If a stamping transfer arm swings too far, a steel finger under its turning turret must run into a fixed part on the base plate, which takes up to 22 kN from either side, at the height of its own top edge, before the finger folds. Measured from the waist axis, the plate has a notch 32.04 mm wide and 6 mm deep, running from 123 mm radius out through the rim at 149 mm, and two 9 mm holes for M8 screws of class 10.9 come up through its floor at 138 mm, 8 mm to each side of the centre line, with head seats 7.5 mm below the floor. The finger's inner face passes at 142 mm and its tip 26 mm above the notch floor, a drum of 125 mm radius turns inside, and the shop needs 300 a year.

The blow should go into the notch and not into the screws, so the block is 32 mm wide and fills the notch but for 0.04 mm of play, which leaves room for the zinc. It is milled from C45 flat bar, then tumbled and zinc-plated.

It is 22 mm long radially, from 127 to 149 mm. That leaves 2 mm to the drum and puts 7 mm of block in the finger's way. At 36 mm high it overlaps the finger's tip by 10 mm.

The push acts about 33 mm above the middle of the notch wall and tips the block with 22 × 33 = 726 N m. The screws stand 24 and 8 mm from the edge it tips over. With the farther one at its 34 kN yield, the pair holds 34 × 24 + 11 × 8 = 904 N m. The M8 threads are 20 mm deep and blind, so the struck top stays solid; a 25 mm screw engages 17.5 mm. The upright corners have a 3 mm radius.

CAD program (FreeCAD, mm):

```python
"""Stop block. The origin is the middle of its underside, on the notch floor 138 mm from the waist axis; x points outward and z up."""

import FreeCAD as App
import Part
from FreeCAD import Vector

PITCH = {3: 0.5, 4: 0.7, 5: 0.8, 6: 1, 8: 1.25, 10: 1.5, 12: 1.75}
BLOCK, BLOCK_X = (22, 32, 36), 138  # waist stop block
BLOCK_SCREWS = [(BLOCK_X, -8), (BLOCK_X, 8)]


def tapped(spot, d, depth):
    """A blind tapped hole upward from spot, with its pilot hole."""
    pitch = PITCH[d]
    pilot, floor = d / 2 - pitch / 2, depth + 2.5 * pitch
    thread = Part.makeCylinder(d / 2, depth, spot)
    return thread.fuse(Part.makeCylinder(pilot, floor, spot)).removeSplitter()


block = Part.makeBox(*BLOCK, Vector(-BLOCK[0] / 2, -BLOCK[1] / 2, 0))
upright = [e for e in block.Edges if abs(e.BoundBox.ZLength - BLOCK[2]) < 0.01]
block = block.makeFillet(3, upright)

screws = [tapped(Vector(x - BLOCK_X, y, 0), 8, 20) for x, y in BLOCK_SCREWS]

result = block.cut(screws)
Part.show(result)
```
